This cap closes the spring chamber of a pump's pressure limiter and carries its adjusting screw. Distances run outward from the valve body's end face.

- Body: M24 x 1 thread, 14 mm deep, with a 27 mm recess at its mouth for a 23 x 2 O-ring
- Spring: 18.5 mm outside diameter
- Spring follower: 18.92 mm diameter, 7 mm thick, about 19.8 mm over the O-ring at its middle; fitted from the body end. Its inner face is at 13.5 for 250 bar and travels from 12 to 18.5
- Air must pass freely behind the follower
- M8 x 20 screw, pushing on the follower, with a 4 mm lock nut under its head. The head must land on the nut at 310 bar, 1.5 mm further in than at 250; 315 is never allowed
- Second cap, fitted first: 20.8 mm across corners, 26 mm between axes
- Spring force up to 1.16 kN; oil at 2 bar absolute, 80 °C; outdoors
- 8,000 a year

The cap's length, with the shims on its end face, is what limits the pressure setting. Follower, screw and nut add up to 13.5 + 7 + 20 - 4 - 1.5 = 35 mm from the body to the nut. The cap takes up 34 mm of that, and the shims the rest. The setting changes by 60 bar in 1.5 mm, so an error of 0.1 mm moves the stop by 4 bar, and only 5 are to spare.

A 35 mm cap without shims wouldn't keep the setting below 315 bar. A bought screw may be 0.42 mm too long and the nut 0.3 mm too thin; together they would put the stop 0.72 x 40 = 29 bar too high, at 339, and the springs' own spread comes on top. The 34 mm cap makes room for 8 x 14 mm shims between nut and cap. They are picked for each pump: with the screw set to 310 bar on a gauge and the nut run up to its head, they fill the gap that is left, rounded up to the next 0.1 mm. That puts the stop at 306 to 310 bar. A screw 0.42 mm too short still leaves a gap of 0.58 mm, enough for springs that are 0.58 x 40 = 23 bar weak. If the head lands before 310 bar with no shims in, the springs are weaker than that and are changed.

I turn it from 28.575 mm hexagon bar, which covers the O-ring's 27 mm recess all round. Full corners would reach 16.5 mm from the axis and hit the second cap, so they are turned down to 30.6 mm across. That leaves 0.3 mm between the two.

The 19 mm bore guides the follower and has a lead-in 20 mm wide for its O-ring. A 1.5 mm vent lies just beyond the ring's furthest position. The end wall is 8 mm thick, for a full M8 thread.

At the thread relief the wall is only 1.7 mm. The spring puts 1,160 N / 111 mm² = 10 MPa on it; tightening adds more, so I use 42CrMo4, blackened.

CAD program (OpenSCAD, mm):

```openscad
// Limiter cap.

$fn = 96;

eps = 0.01;

DRILL_POINT = 0.3;  // height of a 118 degree point, in diameters
ADJUSTER_D = 8;
CAP_PITCH = 1;
CAP_THREAD_L = 12;
CAP_RELIEF = 2;
CAP_LEAD = 0.5;
VENT_D = 1.5;  // airs the room behind the follower

thread = 24;
hexagon = 28.575;  // across flats
corners = 30.6;
cap_l = 34;  // leaves about 1 for the shims under the lock nut
cap_wall = 8;
bore = 19;

// The room that a drilling takes, from the origin up along z.
module drilled(d, depth) {
    rotate_extrude()
        polygon([[0, -1], [d / 2, -1], [d / 2, depth], [0, depth + DRILL_POINT * d]]);
}

// The hexagon's corners are turned off, so that each cap screws in past the other.
module cap_turned() {
    r = thread / 2;
    relief = r - 0.8 * CAP_PITCH;
    corner = corners / 2;
    flat = hexagon / 2 - 0.5;
    rotate_extrude()
        polygon([
            [0, -CAP_THREAD_L],
            [r - 1.2, -CAP_THREAD_L],
            [r, 1.2 - CAP_THREAD_L],
            [r, -CAP_RELIEF],
            [relief, -CAP_RELIEF],
            [relief, 0],
            [corner, 0],
            [corner, cap_l - corner + flat],
            [flat, cap_l],
            [0, cap_l]
        ]);
}

module cap_vent() {
    rotate([0, 0, 30])
        translate([hexagon / 2, 0, cap_l - cap_wall - VENT_D])
            rotate([0, -90, 0])
                drilled(VENT_D, (hexagon - bore) / 2 + 0.5);
}

module cap() {
    difference() {
        intersection() {
            cap_turned();
            cylinder(h = 2 * (cap_l + eps), r = hexagon / 2 / cos(30), center = true, $fn = 6);
        }
        translate([0, 0, cap_l - cap_wall - 50])
            cylinder(h = 50, d = bore);
        // lead-in for the follower's O-ring
        translate([0, 0, -CAP_THREAD_L - eps])
            cylinder(h = 3 * CAP_LEAD + eps, r1 = bore / 2 + CAP_LEAD + eps / 3, r2 = bore / 2);
        cylinder(h = cap_l + 1, d = ADJUSTER_D);
        cap_vent();
    }
}

cap();
```
